- This piece closes the open rear of a pistol grip, so that the grip resists bending as a tube, and carries a soft palm pad moulded over it.
- Datum: the handle's nose on the pole's axis; x back, y up, in mm.
- The PC-ABS handle's hollow is open to the rear. Half its inside width, and the x where that is reached: 7.4 at x = 116 (y = −14); 8.8 at 126 (y = −34); 9.5 at 142 (y = −56); 9.3 at 154 (y = −78). From there the sides spread 0.6° toward the rear, and end at x = 116, 130, 145 and 156.
- Two bosses in the handle face the rear, ending at (144, −46) and (160, −72). Each has a 5 mm hole, tapering 0.6° a side; the lower hole is 0.6 longer in y.
- The grip's outer surface ends at x = 136.5, 147, 163 and 176 at those four heights. The pad needs at least 2 mm under it.
- A rib about 3 mm thick stands in the middle of the handle's hollow. It reaches back to x = 130 down to y = −17, then to 131 at y = −23, 134.5 at −29 and 144 at −42, and ends just below.
- Loads: 7 N·m of bending at the grip's neck, and 100 N from the palm.
- 200,000 a year; straight mould slides.

Closing the grip means joining this piece to the handle all along both sides. I mould it in PC-ABS, the handle's own material, so that one solvent cement bites on both.

The sides follow the handle's hollow with 0.1 mm left for cement, and reach 3 mm forward of its widest line. These laps load the joint in shear. The wall is 2.25 mm at the sides, and behind the laps it rounds off about 3 mm short of the grip's outer surface, which leaves the pad an even skin down to y = −82. Below that the grip's heel flares out and the pad grows to about 10 mm front to back, so it must cool longer there.

The sloping back sets the wall's thickness. With 2 mm at the sides it would be 2.4 mm front to back, which is only 1.8 mm square to the surface near y = −31, 0.2 mm short of what the pad needs. With 2.25 mm it is 2.7 mm front to back and 2.0 mm square to the surface, and still clears the handle's rib by 0.8 mm in the middle and 0.5 mm at the rib's corners, where the hollow rounds in.

Two pegs go 10 mm into the bosses. They are 4.9 mm across at the boss's mouth and taper with the hole, so cement has 0.05 mm all round. The upper peg locates the piece; the lower has room to float in its longer hole.

The hollow is open to the front, so a single straight slide forms the inside, the rim and both pegs.

The model, in CadQuery:

```python
"""Grip back."""

from math import radians, tan
import cadquery as cq

LIE = 13  # just over half the grip's greatest thickness
DRAFT = 1.5
CORE_DRAFT = 0.6
REACH = 40  # how far an open hollow runs on past its piece
GRIP_ROWS = [(74, -4.5, 138, 6, 6, 106, 0.72), (81.5, -8, 141.5, 2.3, 7.7, 108, 0.73), (90, -11.3, 142.7, -2, 9, 110, 0.74),
             (99, -14.5, 139.5, -7.5, 9.9, 113, 0.74), (105.5, -19, 136.5, -13.5, 10.5, 116, 0.72), (109.3, -25, 136.5, -20, 11, 119, 0.7),
             (111.8, -31.5, 140.5, -27, 11.4, 123.5, 0.7), (114.5, -40, 148.5, -35.5, 11.8, 130, 0.7), (118.7, -50, 156.5, -45.5, 12.1, 136.5, 0.7),
             (125, -59, 163, -55.5, 12.2, 143, 0.7), (126.5, -69, 169, -66, 12.2, 148.5, 0.7), (132.3, -77.5, 173.7, -75, 12, 153, 0.7),
             (134.3, -84, 179.5, -82, 11.9, 157, 0.67), (134.7, -88.7, 188, -85.7, 12.3, 161, 0.63), (135, -93, 193.5, -90.3, 12.9, 164, 0.59),
             (137, -97.5, 192.5, -95.5, 11.9, 165, 0.57), (143, -101, 187, -99.5, 9, 165, 0.57)]
SPLIT = [(114, -10), (119, -19), (127, -30), (138, -45.5), (146, -58), (152.5, -71), (157.5, -81), (163, -87), (172, -90), (184, -90.7)]
BROW = [(116, -3.8), (140, -0.7)]
SOLE_AT = (165, -94.5)
ROOM_ROWS = [(107.5, 4.2, 5.8, 113), (107.5, -5, 6.2, 114), (107.8, -14, 7.4, 116), (111.7, -23, 8.3, 119), (115.8, -34, 8.8, 126),
             (119.8, -45, 9.2, 134), (126, -56, 9.5, 142), (129.5, -67, 9.5, 148), (135.3, -78, 9.3, 154), (138, -90.3, 9.3, 158)]
BACK_ROWS = [(128, 137.5), (123, 138.3), (119.5, 134), (122, 135.2), (129, 144), (137, 153), (145, 160.5), (151, 167), (157, 173.3), (164, 185)]
BACK_WALL, LAP, CEMENT = 2.25, 3, 0.1  # the wall leaves 2 square to the sloping back, under the pad
PEGS = [(144, -46), (160, -72)]
PEG_D = 5
PEG_LENGTH = 10


def section(xa, ya, xb, yb, runs):
    """A closed section that stands on the line from a to b. Its upper half is straight runs and corners; a fullness of 0.55 is round."""
    way = cq.Vector(xb - xa, yb - ya, 0).normalized()
    place = lambda u, z: cq.Vector(xa, ya, z) + way * u
    edges = []
    for side in (1, -1):
        for *points, full in runs:
            a, *corner, b = [place(u, side * z) for u, z in points]
            if corner:
                edges.append(cq.Edge.makeBezier([a, a + (corner[0] - a) * full, b + (corner[0] - b) * full, b]))
            else:
                edges.append(cq.Edge.makeLine(a, b))
    return cq.Wire.assembleEdges(edges)


def oval(xa, ya, xb, yb, half, widest, full):
    """An egg-shaped section that runs on from its widest line to b, with draft."""
    width, lean = cq.Vector(xb - xa, yb - ya, 0).Length, half * tan(radians(DRAFT))
    crest = (width * (widest - xa) / (xb - xa), half)
    mouth = (width, half + (width - crest[0]) * tan(radians(CORE_DRAFT)))
    return section(xa, ya, xb, yb, [((0, 0), (lean, half - lean), crest, full), (crest, mouth, 0), (mouth, (width, 0), 0)])


def flowing(shape, rows):
    """A loft through the rows, with a section eased in between each two."""
    beyond = lambda a, b, c: [3 * p - 3 * q + r for p, q, r in zip(a, b, c)]
    padded = [beyond(*rows[:3]), *rows, beyond(*rows[:-4:-1])]
    between = [[(9 * (b + c) - a - d) / 16 for a, b, c, d in zip(*padded[k:k + 4])] for k in range(len(rows) - 1)]
    wires = [shape(*row) for pair in zip(rows, between) for row in pair] + [shape(*rows[-1])]
    return cq.Workplane(obj=cq.Solid.makeLoft(wires))


def post(x, y, diameter, length):
    """A round that starts at x and widens toward the rear."""
    radius = diameter / 2
    return cq.Solid.makeCone(radius, radius + length * tan(radians(CORE_DRAFT)), length, cq.Vector(x, y, 0), cq.Vector(1, 0, 0))


def grip_hollow(rows, open_x):
    """A hollow that is open toward open_x, where its roof and floor spread."""
    middle = SOLE_AT[1] / 2
    return flowing(lambda x, y, half, widest: oval(x, y, open_x, y + (y - middle) / 30, half, widest, 0.68), rows)


def palm_bay():
    """What the palm insert takes of the grip's back."""
    back = SPLIT[-1][0] + REACH
    edge = cq.Edge.makeSpline([cq.Vector(x, y, 0) for x, y in SPLIT])
    brow = cq.Vector(BROW[0][0] - BROW[1][0], BROW[0][1] - BROW[1][1], 0).normalized()
    return (
        cq.Workplane("XY")
        .spline(SPLIT)
        .lineTo(back, SPLIT[-1][1] - 1)
        .lineTo(back, BROW[1][1] + 3)
        .lineTo(*BROW[1])
        .lineTo(*BROW[0])
        .spline([SPLIT[0]], tangents=[brow, edge.tangentAt(0)], includeCurrent=True)
        .close()
        .extrude(LIE + 5, both=True)
    )


def back_section(x, y, half, widest, bend, back):
    """Follows the grip's hollow as far as the bend, and rounds off behind it."""
    half, lean = half - CEMENT, half * tan(radians(DRAFT))
    crest, turn = (widest - x, half), (bend - x, half + (bend - widest) * tan(radians(CORE_DRAFT)))
    return section(x, y, back, y, [((0, 0), (lean, half - lean), crest, 0.68), (crest, turn, 0), (turn, (back - x - lean, turn[1]), (back - x, 0), 0.68)])


def back_rows(past):
    """The rows of the hollow and of the back together; the first and last lie so far past the hollow's roof and floor."""
    shifts = [past, *[0] * (len(ROOM_ROWS) - 2), -past]
    return [(x, y + shift, *room, *back) for (x, y, *room), back, shift in zip(ROOM_ROWS, BACK_ROWS, shifts)]


def back_form():
    return flowing(back_section, back_rows(1.5))


def back_outline():
    """The bay, and the laps that are cemented inside the grip's walls and under its tail."""
    edge = [(widest - LAP, y) for _, y, _, widest in ROOM_ROWS]
    return (
        cq.Workplane("XY")
        .spline(edge)
        .lineTo(SPLIT[-1][0], edge[-1][1] - CEMENT)
        .lineTo(SPLIT[-1][0], edge[0][1] + 0.7)
        .close()
        .extrude(LIE + 4, both=True)
        .union(palm_bay())
    )


def back_hollow():
    rows = [(back - 1.2 * BACK_WALL, y, half - CEMENT - BACK_WALL, bend) for _, y, half, _, bend, back in back_rows(3.5)]
    tip = PEG_D - CEMENT - 2 * PEG_LENGTH * tan(radians(CORE_DRAFT))
    hollow = grip_hollow(rows, GRIP_ROWS[0][0] - REACH)
    for x, y in PEGS:
        hollow = hollow.cut(post(x - PEG_LENGTH, y, tip, REACH))
    return hollow


def make_grip_back():
    """Carries the palm insert, and closes the grip into a tube."""
    return back_outline().cut(back_hollow()).intersect(back_form())


result = make_grip_back()
```
